Close the side of the robot's battery bay. Staff open it outdoors with one hex key each time they change the pack, so it comes off and goes on often.

Heights are from the bottom of the bay, widths from its middle. The opening is 133 mm wide and 77 mm high, centred at 43.5 mm. Threaded M4 inserts sit at ±77.5 mm, at heights 17 and 71 mm, in pads that stop the cover 4 mm from the sealing face. The deck's underside is at 91 mm. The tyres on either side leave 170 mm, and the cover must come straight out between them.

A sponge gasket, 5 mm wide and 6 mm thick, is stuck to the cover round the opening. So is a 90 × 26 mm sponge pad that presses the battery onto its connector. Squeezed by a third, both push back with 60 kPa. Expect rain, spray and stones. One on each robot, 100 a year.

Flatness under the sponge decides this cover. The pad pushes with 90 × 26 × 0.06 = 140 N and the gasket with about 130 N, while the screws hold only the ends, 155 mm apart.

In 3 mm aluminium a beam sum gives about 1 mm of bow in the middle, which leaves roughly half of the gasket's 2 mm squeeze. A 2 mm sheet would be 3.4 times as limp and give most of it up.

The part is a flat laser-cut 5052 plate, powder coated against spray and scratches, and needs no tool. It measures 168 × 90.5 mm: 1 mm clear of each tyre and 0.5 mm below the deck. The corners have an 8 mm radius, which helps it past the tyres. Four 4.5 mm holes match the inserts. There is no other opening to seal, and the plain inner face gives gasket and pad an unbroken surface to stick to.

CAD program (CadQuery, mm):

```python
"""Battery hatch, drawn flat: x runs across its width, y is the height above the ground. The bottom of the bay lies at y = 55."""

import cadquery as cq

DECK_Z = 146
PANEL_T = 3
TRAY_Z = 55
PANEL_Y, PANEL_SCREW_Y, PANEL_SCREW_Z = 84, 77.5, (72, 126)  # the hatch, and the key for its screws, pass between the tyres
CLEARANCE = {3: 3.4, 4: 4.5, 5: 5.5, 6: 6.6}
PANEL_SCREWS = [(y, z) for y in (-PANEL_SCREW_Y, PANEL_SCREW_Y) for z in PANEL_SCREW_Z]


def side_panel():
    return (
        cq.Sketch()
        .push([(0, (TRAY_Z + DECK_Z - 0.5) / 2)])
        .rect(2 * PANEL_Y, DECK_Z - 0.5 - TRAY_Z)
        .reset()
        .vertices()
        .fillet(8)
        .reset()
        .push(PANEL_SCREWS)
        .circle(CLEARANCE[4] / 2, mode="s")
        .reset()
    )


hatch = cq.Workplane("XY").placeSketch(side_panel()).extrude(PANEL_T)

result = hatch
```
